- One sheet of the welded stator stack of a four-pole, 60 Hz induction motor. 32 per motor, 48,000,000 a year.
- Shares its 0.8 mm strip with the rotor sheet, which is punched from the bore's slug.
- Sizes from the shaft axis; angles from the middle of a flat side.
- Rotor: 83.4 mm diameter, radial air gap 0.3 mm.
- Windings: 36 slots, every 10° from 5°, lined with 0.25 mm film. Wire is up to 0.89 mm over its enamel and goes in from the bore. Copper reaches radius 57.9 mm, but only 47.1 mm in the eight slots 5° either side of each flat's middle.
- Four pairs of bearing-shield legs at 45°, one leg from each end, about 17 mm wide, inner faces at radius 79.65 mm or more, bonded with at least 0.5 mm of epoxy.
- Under each pair, a 3 mm wide earth spring whose feet press on the weld seam at radius 77.6 mm.
- Room: 150 mm square.

At 48 million a year this is a progressive stamping, in DC01 steel for price; the stack is blackened after welding. The outline is a 133 mm square, since strip cuts into squares with little waste and the corners give room for the legs.

The bore is 84 mm, for the 0.3 mm gap. Teeth are parallel, 3.6 mm wide, so the flux density stays even along them. Slot bottoms are round. The mouths are 2.2 mm, well over the 0.89 mm wire.

Twenty-eight slots are deep. The eight next to the flats' middles carry less copper, so they stop short and leave 16.8 mm of iron; at full depth only 7.3 mm would remain there.

Each corner has a notch 19.1 mm wide with its floor at radius 79.1 mm, which leaves the epoxy its thickness under the leg and about 1 mm at each side. A 3.4 mm groove in the notch takes the weld seam and the earth spring.

CAD program (CadQuery, mm):

```python
"""Stator lamination."""

import math
import cadquery as cq

CORE, CORE_FLAT, NOTCH_R = 133, 106, 79.1  # the notches leave 0.55 for epoxy under the as-cast legs
SHEET, SHEETS = 0.8, 32
FACE = SHEET * SHEETS / 2
BORE = 84
SLOTS, TOOTH, MOUTH, SLOT_TOP = 36, 3.6, 2.2, 43
SLOT_PITCH = 360 / SLOTS
SHORT_SLOT, DEEP_SLOT = 47.5, 56.3  # to the centre of the round bottom
SLOT_ANGLES = [SLOT_PITCH * (k + 0.5) for k in range(SLOTS)]
SHORT_SLOTS = [a for a in SLOT_ANGLES if min(a % 90, -a % 90) < SLOT_PITCH]
LEG_IN = 79.45
BOND_W = 3
BOND_T = 0.5
BOND_FLAT = 10
BOND_ANGLE = 12
BOND_CROWN, BOND_GROOVE = LEG_IN + 0.35, BOND_W + 0.4
BOND_FLOOR = BOND_CROWN - BOND_T - (FACE - BOND_FLAT / 2) * math.tan(math.radians(BOND_ANGLE))


def slot_shape(centre, start):
    """A slot between parallel teeth, from radius start to its round end."""
    half, side = math.pi / SLOTS, TOOTH / 2
    radius, x = centre * math.sin(half) - side, start * math.tan(half) - side / math.cos(half)
    end = (radius * math.cos(half), centre - radius * math.sin(half))
    return (
        cq.Workplane("XY")
        .moveTo(-end[0], end[1])
        .lineTo(-x, start)
        .lineTo(x, start)
        .lineTo(*end)
        .threePointArc((0, centre + radius), (-end[0], end[1]))
        .close()
        .extrude(SHEET)
    )


def core_shape():
    notch = (CORE - CORE_FLAT) / math.sqrt(2)
    notches = (
        cq.Workplane("XY")
        .polarArray(CORE / 2 + NOTCH_R / 3, 45, 360, 4)
        .rect(NOTCH_R, notch)
        .extrude(SHEET)
        .cut(cq.Workplane("XY").circle(NOTCH_R).extrude(SHEET))
    )
    return (
        cq.Workplane("XY")
        .rect(CORE, CORE)
        .circle(BORE / 2)
        .extrude(SHEET)
        .cut(notches)
        .polarArray(BOND_FLOOR + 2, 45, 360, 4)  # grooves for the stack's weld seams and the earth springs
        .rect(4, BOND_GROOVE)
        .cutBlind(SHEET)
    )


sheet = core_shape()
for angle in SLOT_ANGLES:
    slot = slot_shape(SHORT_SLOT if angle in SHORT_SLOTS else DEEP_SLOT, SLOT_TOP)
    sheet = sheet.cut(slot.rotate((0, 0, 0), (0, 0, 1), angle))

mouths = (
    cq.Workplane("XY")
    .polarArray(BORE / 2, SLOT_PITCH / 2, 360, SLOTS)
    .rect(3, MOUTH)
    .extrude(SHEET)
)

result = sheet.cut(mouths)
```
